A gas spring on a palletizing robot works in board dust, and this cover keeps its 40 mm piston rod clean. The rod ends in a round head, 84 mm across and 18 mm long. The cylinder is also 84 mm across and plain for 250 mm from its mouth. Measured from the head's far end, that mouth moves between 31 and 149 mm, up to ten times a minute for two shifts. Hose clips 12 mm wide are at hand for both ends. Other parts of the arm come close, so the cover must stay within 120 mm diameter. It meets grease mist and 5 to 40 °C; 600 are needed a year.

The mouth travels 118 mm and comes within 31 mm of the head's end. Folds between the two would have only 13 mm left when the spring is short. So I let the folds reach 65 mm up the cylinder, below the upper cuff, and they slide over it.

Seven folds of 28 mm make 196 mm when the spring is long and 78 mm when it is short, about 11 mm a fold. With 2 mm walls, 1.6 mm on the slopes, that still folds freely. The folds are 85 mm inside at their roots, which clears the cylinder, and 105 mm outside when the spring is long. When it is short the slopes stand up and push the crests out to about 116 mm, still within the 120.

Both cuffs are 18 mm long, for the clips. The one on the head is 83 mm inside and grips by itself; the other is 85 mm and is closed by its clip.

The cover has to breathe. Clipped at both ends, it has room for about 0.86 litres of air when the spring is long and 0.3 when it is short, so without vents each stroke would blow the folds up past 120 mm and then suck them in. So the slope next to the head has eight 6 mm holes round it, 3.5 mm clear of its bends. Behind each, a 10 mm disc of fine polyester mesh is bonded inside to keep the dust out; the cylinder never comes down far enough to rub it. If a stroke takes a second, 0.56 litres pass the holes' 226 mm² at 2.5 m/s, or 7.5 m/s through mesh that is one third open. That takes about 0.1 kPa, which hardly moves the folds. Dust and grease mist can clog the mesh, so it is brushed clean from outside whenever the spring is serviced.

Chloroprene stands grease mist and constant flexing. The cover is moulded round a mandrel and comes off by stretching: the 85 mm roots and cuff must pass a 101 mm crest, 19 % more, which this rubber allows. Then the vents are punched, and the mesh is bonded in with the head's cuff rolled back.

The part in OpenSCAD (millimetres):

```openscad
// Bellows.

$fn = 96;

BARREL = 84;  // diameter

// BELLOWS
folds = 7;
pitch = 28;
wide = 105;  // outside
wall = 2;
cuff = 18;

VENTS = [8, 6];  // holes in the slope next to the head, and their diameter; filter mesh is bonded inside

// The bellows' inside, or with out its outside, as [radius, z].
function bellows_line(out = 0) = [
    for (p = [
        [BARREL - 1, 0],
        [BARREL - 1, cuff],
        for (k = [0 : folds - 1]) each [
            [wide - 2 * wall, cuff + (k + 0.4) * pitch],
            [wide - 2 * wall, cuff + (k + 0.6) * pitch],
            [BARREL + 1, cuff + (k + 1) * pitch]
        ],
        [BARREL + 1, 2 * cuff + folds * pitch]
    ]) [p[0] / 2 + out, p[1]]
];

function reversed(points) = [for (i = [len(points) - 1 : -1 : 0]) points[i]];

// The middle of the wall at each vent, square to the slope.
module vent_places() {
    line = bellows_line(wall / 2);
    middle = (line[1] + line[2]) / 2;
    slope = line[2] - line[1];
    for (k = [0 : VENTS[0] - 1])
        rotate([0, 0, 360 * (k + 0.5) / VENTS[0]])
            translate([middle[0], 0, middle[1]])
                rotate([0, atan2(slope[1], -slope[0]), 0])
                    children();
}

profile = concat(bellows_line(wall), reversed(bellows_line()));

difference() {
    rotate_extrude($fn = 192)
        polygon(profile);
    vent_places()
        cylinder(d = VENTS[1], h = 3 * wall, center = true);
}
```
